The part holds a felt marker upright at the end of a drawing toy's two forearms, and is the pivot between them. Heights are in mm above the paper, on the pen's axis, with the mechanism level.

- Marker: 10 across, 90 long, dropped in from above by a child. Its nose is 7.6 across up to a shoulder 17.8 above the nib.
- The nib should hang about 1 above the paper. To draw, the mechanism lowers the holder by 2 to 3.5, and the marker must then be free to rise.
- Lower ring, ABS, from 46.5 to 57.8, bore 15.45 at the bottom and 15.21 at the top: turns on this part, greased.
- Upper ring, ABS, from 57.9 to 63.5: fixed to this part for good. Its bore is 13.4, and 12.9 over the top 1.6.
- A cap's hooks turn inside the upper ring, at 7.2 or more from the axis.
- No adhesive may reach the turning joint.
- A hand may press on the holder with 5 N.
- Yearly need: 100,000.

The marker's height has to come right without any setting, so the tube carries it on a lip at its lower end. The lip's top is 18.9 mm above the paper, and 18.9 - 17.8 leaves the nib 1.1 mm up. The mouth is 8 mm: the nose passes and the shoulder stops. The marker only stands there, so it rises when the holder sinks.

ABS suits the tube because it can be welded to the upper ring ultrasonically, which keeps adhesive out altogether. The neck tapers from 13.2 to 13.1 mm across and bites 0.1 mm a side into the ring's top 1.6 mm, the end furthest from the turning joint. It stays inside the cap's hooks.

Below the neck is a journal, 11.5 mm long, on which the 11.3 mm lower ring turns. It tapers with the ring's bore, from 15.2 mm across at the flange to 14.96 mm at the top, so the play is 0.25 mm all the way up. Its upper shoulder seats the fixed ring, so welding can't pinch the other. A flange, 20 x 2 mm, carries the lower ring.

The bore is 10.2 mm at the lip and widens upward for the long core pin. The mould parts at the flange.

The model, in CadQuery:

```python
"""Guide tube. Its origin lies on top of its flange, 46.4 above the paper. Its shoulder seats the upper ring, and leaves the lower one free."""

import math
import cadquery as cq

DRAFT = 1  # degrees, on faces that show
RIB_DRAFT = 0.6  # degrees, on the journal, neck and bore
LAP = 0.1  # end play between faces that turn on each other
ARM_Z = 55  # above the paper, midway between the two forearms
BAR_T = 5.6
TUBE_D, TUBE_L, TUBE_FLANGE_D, TUBE_FLANGE_T = 14, 27, 20, 2
TUBE_JOURNAL_D = 15.2
TUBE_NECK_D, TUBE_BORE, TUBE_MOUTH, TUBE_LIP = 13.2, 10.2, 8, 1.5  # takes markers up to 10
LEVEL = BAR_T + LAP  # from one link's middle to the next
HUB_TOP = ARM_Z + LEVEL + BAR_T / 2
TUBE_Z = ARM_Z - LEVEL - BAR_T / 2 - LAP  # top of the guide tube's flange


def lean(height, angle=RIB_DRAFT):
    """What a drafted face gains over that height."""
    return abs(height) * math.tan(math.radians(angle))


r, neck, top, bottom = TUBE_D / 2, 2 * LEVEL + LAP, HUB_TOP - TUBE_Z, -TUBE_FLANGE_T - TUBE_L
tube = (
    cq.Workplane("XZ")
    .polyline([
        (TUBE_MOUTH / 2, bottom),
        (r - lean(TUBE_L, DRAFT), bottom),
        (r, -TUBE_FLANGE_T),
        (TUBE_FLANGE_D / 2, -TUBE_FLANGE_T),
        (TUBE_FLANGE_D / 2, 0),
        (TUBE_JOURNAL_D / 2, 0),
        (TUBE_JOURNAL_D / 2 - lean(neck), neck),
        (TUBE_NECK_D / 2, neck),
        (TUBE_NECK_D / 2 - lean(BAR_T), top - 0.2),
        (TUBE_NECK_D / 2 - 0.25, top),
        (TUBE_BORE / 2 + lean(top - bottom), top),
        (TUBE_BORE / 2, bottom + TUBE_LIP),
        (TUBE_MOUTH / 2, bottom + TUBE_LIP),
    ])
    .close()
    .revolve(360, (0, 0, 0), (0, 1, 0))
)
tube = tube.faces("<Z").edges(cq.selectors.RadiusNthSelector(-1)).fillet(1)
tube = tube.edges(cq.selectors.RadiusNthSelector(-1)).edges("<Z").fillet(0.6)

result = tube
```
